- Joins a forward-reaching gantry beam to the two carriages that move it sideways.
- Datum: the carriages' front faces; x = 0 on their centreline, z = 0 at the lower one's centre.
- Carriages at z = 0 and 89, each with M3 threads, 4 mm deep, on a 25 mm square.
- The beam is a 10 mm upright plate, centred on x = 45, from z = -8 to 146. It butts on from the front, but touches only from z = -8 to 23 and from 116 to 146; between these it is cut away.
- The beam's motor sits behind, at x = 18, z = 132: 42.3 mm square, 22 mm pilot, M3 on a 31 mm square. Its screw points forward.
- A nut block for the sideways screw is fixed in front, at z = 45, from x = -34 to -10.
- Cable clips with M3 screws: x = -24, z = -24 and x = 22, z = 60.
- Fixed parts limit it to x = -57 to 51.8.
- Load: 30 N upward, 491 mm in front, besides the beam's own weight.
- 300 a year.

Everything this part joins lies flat against its front or rear, so it is one 10 mm plate, milled from 6061-T6 and anodised. Its holes all run the same way and are made in one clamping, which sets the beam and both screws in line with the carriages.

It spans x = -34 to 51, leaving at least 0.8 mm to the fixed parts at either end of travel. Above the upper carriage it narrows to 57 mm, enough for the motor's face. A small tongue at the lower left carries a cable clip.

A 22.5 mm hole clears the motor's 22 mm pilot; its four screws place it, with 0.2 mm of play each way. M3 × 14 screws pass through the plate and use the carriages' 4 mm of thread.

Three M5 screws hold the beam. Its weight always pulls at the top, so two sit there. Pressing on a tip pulls at the bottom instead, with about 30 × 481 / 130 = 111 N, which one screw takes easily.

The model, in CadQuery:

```python
"""Saddle, drawn where it sits in the machine: the brief's datum is at x = 190, y = 296, z = 258, and the front faces -y."""

import cadquery as cq

SIDES = (-1, 1)
RAIL_TOTAL, CAR_HOLES = 16, (25, 25)
PLATE_T = 10
X_FACE, SADDLE_X, SADDLE_LEFT, X_RAILS, X_SCREW_Z = 312, 190, 156, (258, 347), 303
SADDLE_BACK = X_FACE - RAIL_TOTAL
SADDLE_FRONT = SADDLE_BACK - PLATE_T
BEAM_X = 230
Y_SCREW = (208, 390)
BEAM_RIGHT = BEAM_X + PLATE_T
CLIPS = {"saddle": (166, 234), "y motor": (212, 318)}
CLEARANCE = {3: 3.4, 4: 4.5, 5: 5.5}


def square(a, b, center):
    return [(center[0] + x * a / 2, center[1] + y * b / 2) for x in SIDES for y in SIDES]


FIX = {
    "saddle": [p for z in X_RAILS for p in square(*CAR_HOLES, (SADDLE_X, z))],
    "x block": [(SADDLE_LEFT + 17, X_SCREW_Z + s * 10) for s in SIDES],
    "beam": [(BEAM_X + PLATE_T / 2, z) for z in (274, 382, 397)],
    "y motor": square(31, 31, Y_SCREW),
}

result = (
    cq.Workplane("XZ", origin=(0, SADDLE_FRONT, 0))
    .polyline([(SADDLE_LEFT, 226), (176, 226), (176, 240), (BEAM_RIGHT + 1, 240), (BEAM_RIGHT + 1, 413), (184, 413), (184, 366), (SADDLE_LEFT, 366)])
    .close()
    .extrude(-PLATE_T)
    .edges("|Y")
    .fillet(4)
    .pushPoints([Y_SCREW])
    .hole(22.5)
    .pushPoints(FIX["saddle"] + FIX["y motor"])
    .hole(CLEARANCE[3])
    .pushPoints(FIX["x block"])
    .hole(CLEARANCE[4])
    .pushPoints(FIX["beam"])
    .hole(CLEARANCE[5])
    .pushPoints(list(CLIPS.values()))
    .hole(3)
)
```
